Design the shaft of a frameless electric motor that drives a vehicle's wheel through a gearbox.

- Datum: the gearbox end; distances run to the rear.
- 0 to 26 mm: gearbox input, 14 mm bore, 5 × 5 × 20 key.
- 35 to 47 mm and 105 to 117 mm: ball bearings 6203, 17 mm bore.
- 56 to 96 mm: magnet ring, 30 mm bore, bonded on; it must be located lengthwise.
- 125 to 147 mm: hub of a 6 N m brake, 14 mm bore, 5 × 5 × 20 key, held by a circlip.
- 174 to 185 mm: encoder hub, 10 mm bore.
- Ring, rear bearing, brake and encoder are fitted from the rear.
- Torque 4 N m, peak 8 N m; up to 4,800 rpm. The air gap is 0.6 mm, so it must run true.
- Dry and enclosed. Six per vehicle, 600 a year.

Running true matters more here than strength. At 8 N m the weakest driven section, 14 mm less a 3 mm keyway, leaves an 11 mm core: 8,000 / 261 mm³ = 31 MPa. Plain C45 is enough, without hardening.

The shaft is turned from bar in two chuckings. The bearing seats are ground, because they set how evenly the ring runs in its 0.6 mm gap.

A 36 mm collar, 3 mm wide, stops the magnet ring. Behind it every step is smaller than the one before: 30, 22, 17, 14 and 10 mm. Each part therefore slides on from the rear over seats that it does not touch. The magnet seat is 0.04 mm under the ring's bore, to leave room for adhesive.

The 22 mm shoulders locate both bearings. The brake hub rests against the step at 125 mm, and a 13.4 mm groove behind it takes the circlip. Both keyways lie on one line, so they can be milled without turning the shaft.

The part in build123d (millimetres):

```python
"""Rotor shaft, along z. The gearbox end, the brief's datum, lies at z = -99; the rear is toward -z, so a place d mm from the datum is at z = -99 - d."""

from build123d import *

MOTOR_KEY = (5, 5, 20, 3)
INPUT_KEY_Z = -112
BRAKE_KEY_Z = -235
BRAKE_Z = -224
STATOR_Z = (-195, -155)
ROTOR_BORE = 30
BALL_BORE = 17
BALL_W = 12
BALL_Z = (-216, -146)
BALL_SHOULDER = (22, 33)
SHAFT_END_D, SHAFT_TAIL_D, SHAFT_COLLAR, SHAFT_Z = 14, 10, (36, 3), (-284, -251, -127, -99)
BRAKE_HUB_L = 22
CLIP_GROOVE = (13.4, BRAKE_Z - BRAKE_HUB_L - 1.1, BRAKE_Z - BRAKE_HUB_L)


def sketch(corners, plane=Plane.XY):
    """A polygon. A corner's third number is its radius or, if negative, its chamfer."""
    area = sum(a[0] * b[1] - a[1] * b[0] for a, b in zip(corners, [*corners[1:], corners[0]]))
    with BuildSketch(plane) as face:
        Polygon(*[c[:2] for c in (corners if area > 0 else corners[::-1])], align=None)
        for size in sorted({c[2] for c in corners if len(c) > 2 and c[2]}):
            picked = [face.vertices().sort_by_distance((*c[:2], 0))[0] for c in corners if c[2:] == (size,)]
            fillet(picked, size) if size > 0 else chamfer(picked, -size)
    return face.sketch


def round_groove(one, other, z0, z1):
    """Takes the ring between two diameters out of the part that is being built."""
    revolve(sketch([(one / 2, z0), (other / 2, z0), (other / 2, z1), (one / 2, z1)], Plane.XZ), Axis.Z, mode=Mode.SUBTRACT)


def keyway(key, shaft, z):
    """The outline of a key on the floor of its seat, at +x of the shaft."""
    with BuildSketch(Plane(origin=(shaft / 2 - key[3], 0, z), x_dir=(0, 0, 1), z_dir=(1, 0, 0))) as seat:
        SlotOverall(key[2], key[0])
    return seat.sketch


SHAFT_END_R, BALL_SEAT_R, ROTOR_SEAT_R = (SHAFT_END_D - 0.02) / 2, (BALL_BORE + 0.01) / 2, (ROTOR_BORE - 0.04) / 2
SHAFT_FRONT = [(SHAFT_END_R, SHAFT_Z[3], -0.5), (SHAFT_END_R, SHAFT_Z[2]), (BALL_SEAT_R, SHAFT_Z[2], -0.5), (BALL_SEAT_R, BALL_Z[1]), (BALL_SHOULDER[0] / 2, BALL_Z[1]),
               (BALL_SHOULDER[0] / 2, STATOR_Z[1] + SHAFT_COLLAR[1]), (SHAFT_COLLAR[0] / 2, STATOR_Z[1] + SHAFT_COLLAR[1], -0.3)]
SHAFT_REAR = [(SHAFT_TAIL_D / 2, SHAFT_Z[0], -0.5), (SHAFT_TAIL_D / 2, SHAFT_Z[1]), (SHAFT_END_R, SHAFT_Z[1], -0.5), (SHAFT_END_R, BRAKE_Z), (BALL_SEAT_R, BRAKE_Z, -0.5),
              (BALL_SEAT_R, BALL_Z[0] + BALL_W), (BALL_SHOULDER[0] / 2, BALL_Z[0] + BALL_W), (BALL_SHOULDER[0] / 2, STATOR_Z[0]), (ROTOR_SEAT_R, STATOR_Z[0], -0.5),
              (ROTOR_SEAT_R, STATOR_Z[1]), (SHAFT_COLLAR[0] / 2, STATOR_Z[1], -0.3)]

with BuildPart() as shaft:
    revolve(sketch([(0, SHAFT_Z[3]), *SHAFT_FRONT, *SHAFT_REAR[::-1], (0, SHAFT_Z[0])], Plane.XZ), Axis.Z)
    round_groove(SHAFT_END_D, *CLIP_GROOVE)
    for z in (INPUT_KEY_Z, BRAKE_KEY_Z):
        extrude(keyway(MOTOR_KEY, SHAFT_END_D, z), MOTOR_KEY[1], mode=Mode.SUBTRACT)

result = shaft.part
```
